This part joins a jointed laboratory arm to its fixed post and lets it swing by hand, 45° each way. Heights are from the base plate's top, on the post's axis. The post tapers from 12.3 mm at the plate to 11.8 mm at height 24, where a shoulder carries this part; a 7.8 mm neck goes on to 27.5 mm. A wave washer, 16 mm across and 1 mm high as fitted, presses down with 50 N from under the neck's top. A 15 mm washer and an M5 nut, 8 mm across flats, follow, and the stud ends at 37 mm. Two bars, each 19 mm wide, pivot on 3 mm pins, knurled at one end, at height 49, 8.5 mm before and behind the axis, and lean by up to 35°; their ends reach 5 mm below the pins. Each pivot may carry 80 N. The 3 mm plate has a slot 7 mm wide on a 16 mm radius, centred behind the post and reaching 43.6° each way to its end centres, for limiting the swing. Yearly need: 3,000.

Bearing, fork and stop can be one moulding. PA6-GF30 is stiff enough for the pins and slides well on a steel post.

The bore tapers from 12.5 to 12.0 mm, which gives draft for the core and 0.2 mm of play on the post. A 2.5 mm floor with an 8 mm hole rests on the shoulder and holds the 42 mm sole 0.5 mm above the plate, so it doesn't scrape. Above the floor, a cup 19.2 x 23 mm leaves room to tighten the nut before the bars go in.

The fork is 19.6 mm wide, 0.3 mm clear of the bars on each side. Its ears are about 2.4 mm thick at the pins. Two share 80 N, so the pressure is 40 / (3 x 2.4) = 5.6 MPa, low for this material. The 3.0 mm holes hold the pins by a press fit on their knurled ends.

A 6 mm lug reaches 2 mm into the plate's slot, and the slot's ends stop it at 45°.

The model, in CadQuery:

```python
"""Swivel. z = 0 is the sole's underside, 0.5 mm above the base plate's top; +y points behind the post."""

import cadquery as cq

WALL, DRAFT, PLAY = 2.5, 0.6, 0.2
LUG_D = 6
LUG_R = 16
PIVOTS = 17
FORK = 19.6
EAR_R = 5.5
PIN_D = 3
SWIVEL_FOOT = 42
SWIVEL_BORE = 12
NECK_BORE = 8
CUP_Z = 23.5
CUP_TOP = 40
SHOULDER_H = 48.5
POST_D = SWIVEL_BORE - PLAY
POST_FOOT = POST_D + 0.5


def circle_at(z):
    """A test for the circular edges at height z."""
    return lambda edge: edge.geomType() == "CIRCLE" and abs(edge.Center().z - z) < 0.01


half, column = PIVOTS / 2 + EAR_R, SWIVEL_BORE / 2 + 3
ear_top = SHOULDER_H + EAR_R

outline = (
    cq.Sketch()
    .rect(2 * half, ear_top - CUP_Z)
    .vertices(">Y")
    .fillet(EAR_R)
    .reset()
    .vertices("<Y")
    .fillet(3)
    .reset()
)
head = (
    cq.Workplane("YZ", origin=(0, 0, (CUP_Z + ear_top) / 2))
    .placeSketch(outline)
    .extrude(FORK / 2 + WALL, both=True, taper=DRAFT)
)

foot = (
    cq.Workplane("XZ")
    .polyline([
        (0, 0),
        (SWIVEL_FOOT / 2, 0),
        (SWIVEL_FOOT / 2, WALL),
        (column, WALL + 1),
        (column, CUP_Z + 1),
        (0, CUP_Z + 1),
    ])
    .close()
    .revolve(360, (0, 0, 0), (0, 1, 0))
)
foot = foot.edges().filter(circle_at(WALL)).fillet(1)
foot = foot.edges().filter(circle_at(WALL + 1)).fillet(3)

cup = (
    cq.Workplane("XY", origin=(0, 0, CUP_Z + WALL))
    .placeSketch(cq.Sketch().rect(FORK - 2 * PLAY, 2 * (half - WALL)).vertices().fillet(1).reset())
    .extrude(CUP_TOP - CUP_Z - WALL, taper=-DRAFT)
)
swivel_fork = (
    cq.Workplane("XY", origin=(0, 0, CUP_TOP))
    .rect(FORK, SWIVEL_FOOT)
    .extrude(PIVOTS, taper=-DRAFT)
)
bore = cq.Workplane(obj=cq.Solid.makeCone((POST_FOOT + PLAY) / 2, SWIVEL_BORE / 2, CUP_Z))
neck = cq.Workplane("XY").circle(NECK_BORE / 2).extrude(CUP_TOP)
lug = cq.Workplane("XY").center(0, LUG_R).circle(LUG_D / 2).extrude(-WALL)
pins = (
    cq.Workplane("YZ", origin=(0, 0, SHOULDER_H))
    .rarray(PIVOTS, 1, 2, 1)
    .circle(PIN_D / 2)
    .extrude(FORK, both=True)
)

swivel = (
    head.union(foot)
    .cut(cup)
    .cut(swivel_fork)
    .cut(bore)
    .cut(neck)
    .union(lug)
    .cut(pins)
)

result = swivel
```
